A transformer's 34.5 kV neutral is earthed through a run of flat conductors down the front of the tank. This is the first one, from the bushing forward to the vertical conductor.
- Start: the right face of the neutral terminal's upright brass pad, 16 mm thick and 80 mm wide, with four 14.3 mm holes on a 44.45 mm square for this bar. Four more like them, 130 mm higher, stay free.
- End: the rear face of a vertical copper bar, 75 mm wide. From the pad's centre that face is 775 mm forward, and the bar's middle is 210 mm to the right. Two 14.3 mm holes, 44.45 mm apart, one above the other, are centred level with that square.
- Current: up to 669 A, and 669 / 0.07 = 9.6 kA for 2 s in an earth fault.
- Open air, -20 to 40 C, rain.
- 60 a year.

Both joints are upright faces at the same height, one facing sideways and one facing back. A flat bar standing on edge meets them with a single bend the easy way, over its 10 mm thickness. The inside radius is 15 mm.

The bar is 75 x 10 mm copper, sawn, bent and drilled. It stays bare, so the contact faces are brushed and greased before bolting. Two holes at 44.45 mm leave (75 - 44.45 - 14.3) / 2 = 8 mm of copper outside each.

At 669 A the full section carries 0.9 A/mm². A fault is worst across two holes, where 464 mm² remain: 9,600 / 464 = 20.7 A/mm². Over 2 s that warms copper by about 0.0058 x 20.7² x 2 = 5 K.

The bar begins at the pad's back edge, so it lies on the pad's whole width. At the other end it runs 37.5 mm past the holes and covers the full width of the vertical bar.

The part in FreeCAD (millimetres):

```python
"""Neutral top bar. From the back edge of the neutral pad forward, then across."""

import FreeCAD as App
import Part
from FreeCAD import Vector

RIGHT = Vector(1, 0, 0)
BACK = Vector(0, 1, 0)
UP = Vector(0, 0, 1)
BOTH = (-1, 1)
NEMA_PITCH = 44.45
NEMA_HOLE = 14.3
TANK_L = 4690
MID_Y = TANK_L / 2
LV_X = 715
LV_PITCH = 910
LV_YS = [MID_Y + k * LV_PITCH for k in (-2, -1, 0, 1)]  # neutral, then the three phases
PAD_W = 80
PAD_T = 16
BAR_W = 75
BAR_T = 10
BAR_R = 15
BAR_X = 925
BAR_Y = -250


def corners_of(w, h, centre=(0, 0)):
    return [(centre[0] + a * w / 2, centre[1] + b * h / 2) for a in BOTH for b in BOTH]


def round_bend(solid, x, y, r):
    """Rounds the upright edge at x, y."""
    edges = [e for e in solid.Edges if e.CenterOfMass.distanceToPoint(Vector(x, y, 0)) < 0.001]
    return solid.makeFillet(r, edges)


NEMA_HOLES = corners_of(NEMA_PITCH, NEMA_PITCH)
BAR_LAP = [(0, side * NEMA_PITCH / 2) for side in BOTH]

x, y, end = (PAD_T + BAR_T) / 2, BAR_Y + BAR_T / 2 - LV_YS[0], BAR_X - LV_X
t = BAR_T / 2
rim = [
    (x - t, PAD_W / 2),
    (x - t, y - t),
    (end + BAR_W / 2, y - t),
    (end + BAR_W / 2, y + t),
    (x + t, y + t),
    (x + t, PAD_W / 2),
]
points = [Vector(u, v, -BAR_W / 2) for u, v in rim]
bar = Part.Face(Part.makePolygon(points + points[:1])).extrude(UP * BAR_W)
bar = round_bend(bar, x + t, y + t, BAR_R)
bar = round_bend(bar, x - t, y - t, BAR_R + BAR_T)

holes = [Part.makeCylinder(NEMA_HOLE / 2, 2 * x, Vector(0, u, v), RIGHT) for u, v in NEMA_HOLES]
holes += [Part.makeCylinder(NEMA_HOLE / 2, 2 * BAR_T, Vector(end, y - BAR_T, v), BACK) for _, v in BAR_LAP]

result = bar.cut(holes)
Part.show(result)
```
